For the drive wheel of an indoor robot we need 400 hubs a year, each with a bonded tyre 40 mm wide, 10 mm thick and 180 mm across. The hub turns on two sealed bearings, 70 × 90 × 10 mm, side by side on a fixed spindle, whose 102 mm flange reaches 6 mm past the wheel's inner face. From the outer face a 120 mm drive flange brings up to 44 N m through four M6 × 20 screws on a 104 mm circle; the flange is 8 mm thick, and its 89.8 mm spigot reaches 10 mm in and must press on the bearings' outer rings. With a centred payload the wheel carries about 350 N.

Tyre and bearings must run true to each other, which suits a turned part. I take 6061-T6 aluminium, 160 mm across and 40 mm wide.

The axial sizes add up from the inner face. A recess of 106 × 8 mm clears the fixed flange by 2 mm all round and 2 mm in depth. Next comes a 2.02 mm lip with an 84 mm bore, which catches the outer ring only. The remaining 29.98 mm is the bearing seat, for 20 mm of bearings and 10 mm of spigot, which clamps them against the lip with a nip of 0.02 mm. A 30 mm seat would leave no nip, and since each bearing may be up to 0.15 mm narrow, the spigot could end 0.3 mm short of them. The model shows the seat for bearings of full width. Each hub's seat is turned 0.02 mm shallower than its two bearings and the spigot measure together; the lip is left thicker by the difference, up to 2.32 mm. That sets the hub as much nearer to the fixed flange and still leaves 1.68 mm in depth there. Hub, bearings and drive flange stay together as a set. The seat is 0.03 mm under the bearings' 90 mm, for a press fit, with a chamfered mouth.

The M6 threads are 14 mm deep for the 12 mm of screw that enters. At 44 N m each screw's share is 212 N, which the clamped joint carries by friction. Six 14 mm holes go through on a 136 mm circle.

The model, in CadQuery:

```python
"""Wheel hub."""

import cadquery as cq

WHEEL_W = 40
HUB_D = 160
WHEEL_BEARING = (70, 90, 10, 78)  # 6814-2RS: bore, outside, width, inner ring
HUB_RECESS, HUB_LIP, HUB_PCD, HUB_HOLES = (106, 8), (84, 2), 104, (6, 136, 14)
PITCH = {3: 0.5, 4: 0.7, 5: 0.8, 6: 1, 8: 1.25, 12: 1.75}
TAP_DRILL = {3: 2.5, 4: 3.3, 5: 4.2, 6: 5, 8: 6.8, 12: 10.2}
EDGE = 0.5
GRIP = 0.03
NIP = 0.02  # the seat is this much shallower than its bearings and the spigot together


def pilot_depth(d, depth):
    return depth + 2.5 * PITCH[d]


def tapped(places, d, depth):
    """Blind threads, each with the tap drill's hole under it."""
    return places.cboreHole(TAP_DRILL[d], d, depth, pilot_depth(d, depth))


HUB_SEAT = HUB_RECESS[1] + HUB_LIP[1] + NIP  # for bearings of full width; each seat is turned to its own, measured

hub = (
    cq.Workplane("XY")
    .circle(HUB_D / 2)
    .extrude(WHEEL_W)
    .faces("<Z")
    .workplane()
    .hole(HUB_RECESS[0], HUB_RECESS[1])
    .faces(">Z")
    .workplane()
    .cboreHole(HUB_LIP[0], WHEEL_BEARING[1] - GRIP, WHEEL_W - HUB_SEAT)
    .faces(">Z")
    .edges(cq.selectors.RadiusNthSelector(0))
    .chamfer(EDGE)
    .faces(">Z")
    .workplane()
    .polarArray(HUB_HOLES[1] / 2, 0, 360, HUB_HOLES[0])
    .hole(HUB_HOLES[2])
)
hub = tapped(hub.faces(">Z").workplane().polarArray(HUB_PCD / 2, 45, 360, 4), 6, 14)

result = hub
```
